Under the springs of an artificial foot lies a plate that takes the ground's push from the foam sole. Measure back from the line of its two toe screws.

- Spring: its flat toe lies on the plate from 8 mm ahead to 22 mm behind. Its two 5.5 mm holes are 12 mm either side of the middle. Nuts sit above, and nothing may stand out below.
- Foam sole: flat as far as 22 mm behind, then curving up to a slope of 7° for the shoe's heel. A tongue 6 mm wide stands up in the middle of the toe, from 8 mm ahead to 7 mm behind.
- Two stiff foam wedges, 40 mm wide together, back the plate from 76 to 201 mm.
- Shell: 53 mm of room at the toes and 41 at the heel, which ends at 206.2 mm. A foam ledge hooks over the plate's last 4 mm.

Heel strike is 1470 N. Sweat gets in. 1,000 a year.

Alone, the plate could not carry the heel. 1470 N at the wedges' rear end, 179 mm behind the spring's support, would make 263 N m, or 1970 MPa in a section of 50 × 4 mm. The wedges carry that load, and the plate's job is to spread it over them. A strong light sheet does this: 7075-T6, 4 mm thick.

The thickness also hides the screws. Countersinks 11.2 mm across are 2.85 mm deep, and leave 1.15 mm of straight hole under the spring.

The outline is cut by water jet, since a laser would melt the edge of 7075 and leave fine cracks in it, and the sheet is then rolled at the ball to a 200 mm radius that turns up into the 7° slope. It is 50 mm wide at the toes, 44 under the arch and 40 at the heel. It ends 205.7 mm back, so the shell's ledge hooks over it. A 6 mm slot takes the tongue. The edges are polished, since cracks would start there, and paint keeps sweat off.

The part in CadQuery (millimetres):

```python
"""Sole plate. y runs back and z up: the toe screws' line is at y = -160, and the flat underside at z = 5.5."""

import math
import cadquery as cq

LATERAL = (1, 0, 0)
SIDES = (-1, 1)


def sin(angle):
    return math.sin(math.radians(angle))


def cos(angle):
    return math.cos(math.radians(angle))


SUNK_HEAD = {3: (6.7, 1.85, 2), 5: (11.2, 3.1, 3), 6: (13.4, 3.7, 4), 8: (17.9, 4.95, 5)}
KEEL_BEND = -138
SOLE_T, SOLE_R, SOLE_SLOPE, SOLE_BEND, SOLE_RISE, SOLE_Z = 4, 200, 7, KEEL_BEND, 160, 5.5
SPRING_TOE = -168
SOLE_WIDTHS = [(0, 25), (60, 22), (110, 22), (SOLE_RISE, 20)]  # along the slope, half width
SPRING_CORNER, TOE_SPLIT, TOE_SPLIT_L = 8, 6, 15
TOE_SCREW_X = 12
TOE_SCREW_Y = -160
SOLE_RAMP = cq.Plane(
    origin=(0, SOLE_BEND + (SOLE_R + SOLE_T) * sin(SOLE_SLOPE), SOLE_Z + (SOLE_R + SOLE_T) * (1 - cos(SOLE_SLOPE))),
    xDir=LATERAL,
    normal=(0, -sin(SOLE_SLOPE), cos(SOLE_SLOPE)),
)


def leaf_toe(half, bend):
    """The plate's flat, split forefoot."""
    front = cq.Workplane("XY", origin=(0, SPRING_TOE, SOLE_Z))
    split = front.slot2D(2 * TOE_SPLIT_L, TOE_SPLIT, 90).extrude(SOLE_T)
    return (
        front.box(2 * half, bend - SPRING_TOE, SOLE_T, centered=(True, False, False))
        .edges("|Z").edges("<Y").fillet(SPRING_CORNER)
        .cut(split)
    )


def leaf_ramp(widths):
    """The sloping part of the sole plate, from the end of its bend."""
    edge = [(half, s) for s, half in widths]
    waist = cq.selectors.BoxSelector((-half, 1, -1), (half, SOLE_RISE - 1, 1))
    outline = (
        cq.Sketch()
        .polygon([*edge, *((-u, v) for u, v in reversed(edge)), edge[0]])
        .vertices(waist).fillet(60)
        .reset()
        .vertices(">Y").fillet(SPRING_CORNER)
        .reset()
    )
    return cq.Workplane(SOLE_RAMP).placeSketch(outline).extrude(SOLE_T)


half = SOLE_WIDTHS[0][1]
bend = (
    cq.Workplane("XZ", origin=(0, SOLE_BEND, 0))
    .center(0, SOLE_Z + SOLE_T / 2)
    .rect(2 * half, SOLE_T)
    .revolve(SOLE_SLOPE, (0, SOLE_R + SOLE_T / 2), (1, SOLE_R + SOLE_T / 2))
)

result = (
    leaf_toe(half, SOLE_BEND)
    .union(bend)
    .union(leaf_ramp(SOLE_WIDTHS))
    .faces("<Z").workplane(origin=(0, TOE_SCREW_Y, SOLE_Z))
    .pushPoints([(s * TOE_SCREW_X, 0) for s in SIDES])
    .cskHole(5.5, SUNK_HEAD[5][0], 90)
)
```
